This floor inside a small rover's body (ten a year) lies on a 90×212 mm cross beam and holds the electrics, a 2.2 kg battery and 50 N of instruments up to 240 mm from the beam's middle. From there (x tailward, M4 unless noted) the screws are: beam, M5, 78×146; pivot covers, M3, ±9/±96; head 60×82 at −178, open between; battery tray 32×196 at 97; deck 64×192 at −4; panel 28×142 at 202; shell brackets ±234/±43; clips −52/±16; drivers 140×76 at −135/±100; regulator 54×56 at 196/0; pairs along x: 54 at 100/128 and 168/128, 52 at 98/−128, 56 at 176/−136, 50 at 176/−104, 40 at 180/92, 36 at −4/0. The 90×165 battery passes through at 97/0, in a tray 174 mm wide at its bends and between 2 mm rubber strips fore and aft; moving wheel leads rise at 0/±72, and the pivots need x ±31 free beyond y ±106.

With so many screw patterns and ten a year, one flat laser-cut sheet is the cheapest carrier, and a changed unit costs only a changed drawing. I use 4 mm of 5052-H32: M4 threads get nearly six turns in it, so no loose nuts are needed underneath.

The plate is 484 × 304 mm. Notches 76 mm wide free the pivots, and a window of 94 × 177 mm lets the battery through. Between notch and window only two necks of 28 mm carry the tail, so their corners are rounded to R8 and R10. The instruments, centred at the far end, give 50 × 197/2 N mm over 28 × 4²/6 mm³, or 66 MPa; battery and electrics bring it to about 80 MPa, against a yield of about 160 MPa. That covers standing loads, not hard shocks.

Two windows of 50 × 32 mm pass the wheel leads. One of 138 × 68 mm lies open under the head. Others under the drivers and at the tail save weight.

The part in CadQuery (millimetres):

```python
"""Frame plate."""

import cadquery as cq
from math import cos, radians, sin

CLEAR = {2: 2.4, 2.5: 2.9, 3: 3.4, 4: 4.5, 5: 5.5}


def corners_of(dx, dy, x=0, y=0):
    return [(x + i * dx / 2, y + j * dy / 2) for i in (-1, 1) for j in (-1, 1)]


NOSE_R, CORNER_R, FLANK_R = 600, 122, 1200    # outline of the band round the body's shells, which places the shell brackets: three arcs to a quarter
NOSE_ARC, FLANK_ARC, ARC_FLAT = 10, 7.1, 2    # degrees, degrees, and the flat between two arcs
BAND_SCREW_RUN = 45
HEAD_X = -178
BRACKET_INSET = 4.8
BAND_FOOT = 24
WELL_SCREWS = [(-9, 96), (9, 96)]


def band_arcs():
    """Radius and angle of each arc of the band, once round from the middle of the tail."""
    corner = (CORNER_R, 90 - NOSE_ARC - FLANK_ARC)
    side = [corner, (FLANK_R, 2 * FLANK_ARC), corner]
    return [(NOSE_R, NOSE_ARC), *side, (NOSE_R, 2 * NOSE_ARC), *side, (NOSE_R, NOSE_ARC)]


def band_walk(run, inset=0.0):
    """Where the band has come to after a run along its outside, from the tail's middle as origin."""
    x, y, way = 0.0, 0.0, 0.0
    for radius, angle in band_arcs():
        turn = min(run / radius, radians(angle))
        x, y = x + radius * (cos(way + turn) - cos(way)), y + radius * (sin(way + turn) - sin(way))
        way, run = way + turn, run - turn * radius
        flat = min(run, ARC_FLAT)
        x, y, run = x - flat * sin(way), y + flat * cos(way), run - flat
    return x - inset * cos(way), y - inset * sin(way)


BAND_RUN = sum(radius * radians(angle) for radius, angle in band_arcs()) + 8 * ARC_FLAT
HULL_X = -band_walk(BAND_RUN / 4)[0]
SCREW_RUNS = [(k * BAND_RUN / 4 + side * BAND_SCREW_RUN) % BAND_RUN for k in range(4) for side in (-1, 1)]


def on_band(run, inset=0.0):
    """A place on the band."""
    x, y = band_walk(run, inset)
    return x + HULL_X, y


CASE_Y = 106
BAY = (66, 34, 73)
CASE_SCREWS = corners_of(78, 2 * BAY[2])
DECK_POSTS = corners_of(64, 192, -4)
FRAME_T = 4
FRAME_X, FRAME_WING, FRAME_WAIST = 242, (42, 208, 152), CASE_Y - 0.5    # FRAME_WING: the wings begin 4 before the first, end 6 beyond the second, and reach out to the third
WAIST_R, BATTERY_WINDOW_R = 8, 10    # the inside corners on both sides of the two necks that carry the battery and the tail
BATTERY = (90, 165, 76)
BATTERY_X = 97
TRAY_T = 2
TRAY_SCREW_Y = 98
STRIP_T = 2
TRAY_SCREWS = corners_of(32, 2 * TRAY_SCREW_Y, BATTERY_X)
PANEL_X = 202
PANEL_Y = 56
PANEL_SCREWS = corners_of(28, 2 * PANEL_Y + 30, PANEL_X)
LEAD_WINDOW = (50, 32)
LEAD_CLIP_AT = (-52, 28)
CLIP_TAB = 12
FRAME_WINDOWS = [(0, BAY[2] - 1, *LEAD_WINDOW), (0, 1 - BAY[2], *LEAD_WINDOW), (-137, 0, 138, 68), (-135, 100, 120, 76), (-135, -100, 120, 76), (196, 0, 40, 84)]
DRIVER = (150, 97, 31, 140, 76)
CONVERTER = (64, 40, 22, 54, 0)
CONTACTOR = (62, 36, 44, 52, 0)
CHARGE_FUSE = (50, 18, 20, 40, 0)
FUSE = (66, 24, 24, 56, 0)
BUS_BAR = (60, 26, 22, 50, 0)
IMU = (46, 26, 14, 36, 0)
SHUNT = (64, 70, 22, 54, 56)
UNITS = {"Motor driver": (DRIVER, [(-135, -100), (-135, 100)]), "Converter": (CONVERTER, [(100, 128), (168, 128)]), "Contactor": (CONTACTOR, [(98, -128)]), "Fuse holder": (FUSE, [(176, -136)]),
         "Bus bar": (BUS_BAR, [(176, -104)]), "Inertial sensor": (IMU, [(-4, 0)]), "Charge fuse holder": (CHARGE_FUSE, [(180, 92)]), "Shunt regulator": (SHUNT, [(196, 0)])}


def unit_screws(size, at):
    return sorted(set(corners_of(size[3], size[4], *at)))


UNIT_SCREWS = [spot for size, places in UNITS.values() for at in places for spot in unit_screws(size, at)]
BRACKET_RUNS = SCREW_RUNS[0:2] + SCREW_RUNS[4:6]
BRACKET_FEET = [on_band(run, BRACKET_INSET + BAND_FOOT) for run in BRACKET_RUNS]
HEAD_SCREWS, CLIP_SCREWS = corners_of(60, 82, HEAD_X), [(LEAD_CLIP_AT[0], way * (LEAD_CLIP_AT[1] - CLIP_TAB)) for way in (-1, 1)]
FRAME_TAPS = {4: [*HEAD_SCREWS, *CLIP_SCREWS, *TRAY_SCREWS, *DECK_POSTS, *PANEL_SCREWS, *UNIT_SCREWS, *BRACKET_FEET], 3: [(x, way * y) for x, y in WELL_SCREWS for way in (-1, 1)]}


def window(x, y, length, width, radius):
    return cq.Workplane("XY").center(x, y).rect(length, width).extrude(FRAME_T).edges("|Z").fillet(radius)


start, end, reach = FRAME_WING
quarter = [(FRAME_X, 72), (end + 6, 92), (end + 6, reach), (start - 4, reach), (start - 4, FRAME_WAIST)]
half = [*quarter, *((-x, y) for x, y in quarter[::-1])]
plate = (
    cq.Workplane("XY")
    .polyline([*half, *((-x, -y) for x, y in half)])
    .close()
    .extrude(FRAME_T)
)
plate = plate.edges("|Z").filter(lambda edge: abs(edge.Center().x) > start).fillet(10)
plate = plate.edges("|Z").filter(lambda edge: abs(edge.Center().x) < start and abs(edge.Center().y) < CASE_Y).fillet(WAIST_R)

plate = plate.cut(window(BATTERY_X, 0, BATTERY[0] + 2 * STRIP_T, BATTERY[1] + 2 * TRAY_T + 8, BATTERY_WINDOW_R))
for x, y, length, width in FRAME_WINDOWS:
    plate = plate.cut(window(x, y, length, width, 10))

for d, spots in [*FRAME_TAPS.items(), (CLEAR[5], CASE_SCREWS)]:
    plate = plate.cut(cq.Workplane("XY").pushPoints(spots).circle(d / 2).extrude(FRAME_T))

result = plate
```
